- Floating cam of a snap-action switch. The handle pushes it past dead centre; a spring then throws it on, and it strikes the lever that moves the contacts.
- Datum: shaft axis, y across, z up, angles from +y toward +z, drawn in OFF. It turns 70 degrees clockwise to ON.
- Shaft journal 11.9 mm; 4.3 mm of axial room.
- Spring rod: rivet with a 6 mm tenon, radius 45, at 215 degrees. Spring force up to 1,110 N, torque up to 24 N m.
- Operating pin, 12 mm, fixed in this part at radius 28, 20 degrees; handle and lever act on it.
- A fixed 16 mm post passes through at radius 32, 238 degrees.
- Lock bar: while the stabs travel, its end, y 32.5 to 36.5 and z -59 to -41, enters the cam's plane. It must stop the cam within about 2 degrees. In ON, the cam must keep the bar out.
- 1,500 a year; indoor, greased.

Everything the cam does lies in one plane, and it has 4.3 mm of room. So it is a flat 4 mm plate of S355, laser-cut and zinc-plated. The 12 mm pivot is drilled and reamed after the operating pin is welded in, because welding would distort a finished bore.

An arm 18 wide carries the spring's rivet. An arc slot, 18 mm wide, lets the fixed post pass through the 70 degree swing and leaves 6 mm of plate outside it. The slot's end narrows the arm to about 13.4 mm, 16 mm from the rivet. There 24 N m puts 24,000 / 45 = 533 N across the rivet, and bending in the plate's own plane is 533 x 16 / 120 = 71 MPa.

A wing of 64 mm radius works with the lock bar. In OFF its edge stands at y 38, 1.5 mm from the bar's path, so a bar that has come forward stops the cam after about 2 degrees. The wing extends round to 27 degrees. After the swing to ON it therefore still covers most of the bar's end and holds it back.

The part in OpenSCAD (millimetres):

```openscad
// Cam. Floats on the shaft; once the handle has pushed it past dead centre, the main spring throws it on. Its wing meets the lock bar while the stabs are on their way.

$fn = 180;

PLATE = 4;
PLAY = 0.3;
TENON_HOLE = 6.2;
DUCT_Y = -20;
SHAFT = [45, 95];
JOURNAL = 12;
CAM_SWING = 70;
PIN = 12;
PIN_R = 28;
PIN_ANGLE = 20;
STOP = 16;
STOP_R = 32;
STOP_ANGLE = 238;
STOP_PLAY = 2;
TOGGLE_R = 45;
TOGGLE_ANGLE = 180 + CAM_SWING / 2;
CARRIAGE_Y = DUCT_Y + 11.5;
EAR_Y = 88;
LOCK_BAR_Y = CARRIAGE_Y + EAR_Y;
LOCK_GAP = 1.5;
eps = 0.01;

function polar(radius, angle, centre = [0, 0]) =
    centre + radius * [cos(angle), sin(angle)];

function arc(radius, start, end, centre = [0, 0]) =
    let (steps = ceil(abs(end - start) * $fn / 360))
    [for (i = [0 : steps]) polar(radius, start + (end - start) * i / steps, centre)];

module patch(x0, x1, y0, y1) {
    translate([min(x0, x1), min(y0, y1)])
        square([abs(x1 - x0), abs(y1 - y0)]);
}

module disc(diameter, centre = [0, 0]) {
    translate(centre) circle(d = diameter);
}

module arm(a, b, width) {
    hull() {
        disc(width, a);
        disc(width, b);
    }
}

module sector(radius, start, end) {
    offset(r = 3) offset(delta = -3)
        polygon(concat([[0, 0]], arc(radius, start, end)));
}

module bow(radius, start, sweep, width) {
    end = start + sweep;
    polygon(concat(
        arc(radius + width / 2, start, end),
        arc(width / 2, end, end + 180, polar(radius, end)),
        arc(radius - width / 2, end, start),
        arc(width / 2, start + 180, start + 360, polar(radius, start))
    ));
}

// An arc slot whose ends stop a pin after the sweep.
module track(radius, start, sweep, pin, play = PLAY) {
    short = (play / 2 - 0.05) / radius * 180 / PI;
    bow(radius, start + short, sweep - 2 * short, pin + play);
}

toggle = polar(TOGGLE_R, TOGGLE_ANGLE);

module cam() {
    linear_extrude(PLATE)
        difference() {
            union() {
                difference() {
                    sector(64, -70, 27);
                    patch(-eps, LOCK_BAR_Y + PLATE / 2 + LOCK_GAP - SHAFT[0], 0, -64);
                }
                sector(47, TOGGLE_ANGLE, 410);
                disc(32);
                arm([0, 0], toggle, 18);
            }
            track(STOP_R, STOP_ANGLE, CAM_SWING, STOP, STOP_PLAY);
            disc(JOURNAL);
            disc(PIN + 0.2, polar(PIN_R, PIN_ANGLE));
            disc(TENON_HOLE, toggle);
        }
}

cam();
```
